- If the soft tube of a small pump splits, up to 80 mL a minute drips down, with electrical switches below. This part catches it and passes it to a drain pipe.
- It sits on a metal shelf against the upright panel that carries the pump. Datum: the shelf's top, the panel's face and the case's left inner wall.
- Room: 137 mm wide, 48.5 mm from the panel forward to a window. The pump's lowest point is 14 mm above the shelf.
- The pump and its tube ends spread over x 20 to 125 mm and reach 22 mm out from the panel.
- Drain pipe: PVC, 8 mm, upright through the floor at x 82.5, 22 mm in front of the panel. Its open end stands 2 mm above the tray's floor, so that a leak wets the sensor before it drains.
- A leak sensor with a foot of 14 x 22 mm stands at x 15.5, 24 mm in front of the panel.
- Yearly need: 30.

The tray should fill the space under the pump, since a split tube can spray to any side. At the rim it is 132 x 48 mm, which nearly closes the gap between panel and window. It is 10 mm high and stays 4 mm below the pump.

A seamless shell cannot leak at its corners, so it is vacuum-formed from 2 mm PVC, over a tool cheap enough for 30 a year. PVC also lets the drain pipe be bonded in; its hole is 8.2 mm, drilled after trimming.

The walls lean 10 degrees for release from the tool. The upright corners and the floor's edge are rounded so that the sheet thins less there.

Even with the pipe blocked it holds about 40 mL, half a minute of the worst leak, which is enough to wet the sensor. The floor is flat, which suits the sensor's foot.

The model, in CadQuery:

```python
"""Pump tray. Bedded in sealant on the shelf and against the panel's face.

The origin is the middle of the tray's underside; x points right, y toward the panel and z up.
From there the case's left inner wall is at x = -68.5, the panel's face at y = 24 and the shelf's top at z = 0.
The spans and places below are in the whole machine's coordinates, where these three lie at 725.5, 72 and 91.
"""

import math
import cadquery as cq


def size(span):
    return span[1] - span[0]


def middle(span):
    return (span[0] + span[1]) / 2


SHEET = 1.5
PAN_T = 2
PAN_DRAFT = 10
UNIT_SEAM = (85, 88)
PUMP_PANEL_Y = 72
TRAY_X, TRAY_Y, TRAY_Z = (728, 860), (24, PUMP_PANEL_Y), (UNIT_SEAM[1] + 2 * SHEET, 101)  # catches what a split pump tube loses
TRAY_DRAIN_AT = (808, 50)
TRAY_DRAIN = (8, 1, 83)


def pan_form(xs, ys, rim, inset, height):
    """The outside of a pan that has these spans at its rim, or with an inset of its wall its inside."""
    lean = math.tan(math.radians(PAN_DRAFT))
    shrink = 2 * ((rim - inset) * lean + inset / math.cos(math.radians(PAN_DRAFT)))
    outline = cq.Sketch().rect(size(xs) - shrink, size(ys) - shrink).vertices().fillet(8 - inset)
    return (
        cq.Workplane("XY")
        .workplane(offset=inset)
        .placeSketch(outline)
        .extrude(height - inset, taper=-PAN_DRAFT)
        .faces("<Z")
        .edges()
        .fillet(2 * PAN_T - inset)
    )


def make_pan(xs, ys, rim, *holes):
    """holes: the places and the diameter of each kind of part that is cemented through the floor."""
    pan = pan_form(xs, ys, rim, 0, rim).cut(pan_form(xs, ys, rim, PAN_T, rim + 1))
    for places, d in holes:
        points = [(x - middle(xs), y - middle(ys)) for x, y in places]
        pan = pan.cut(cq.Workplane("XY").pushPoints(points).circle(d / 2 + 0.1).extrude(rim, both=True))
    return pan


result = make_pan(TRAY_X, TRAY_Y, size(TRAY_Z), ([TRAY_DRAIN_AT], TRAY_DRAIN[0]))
```
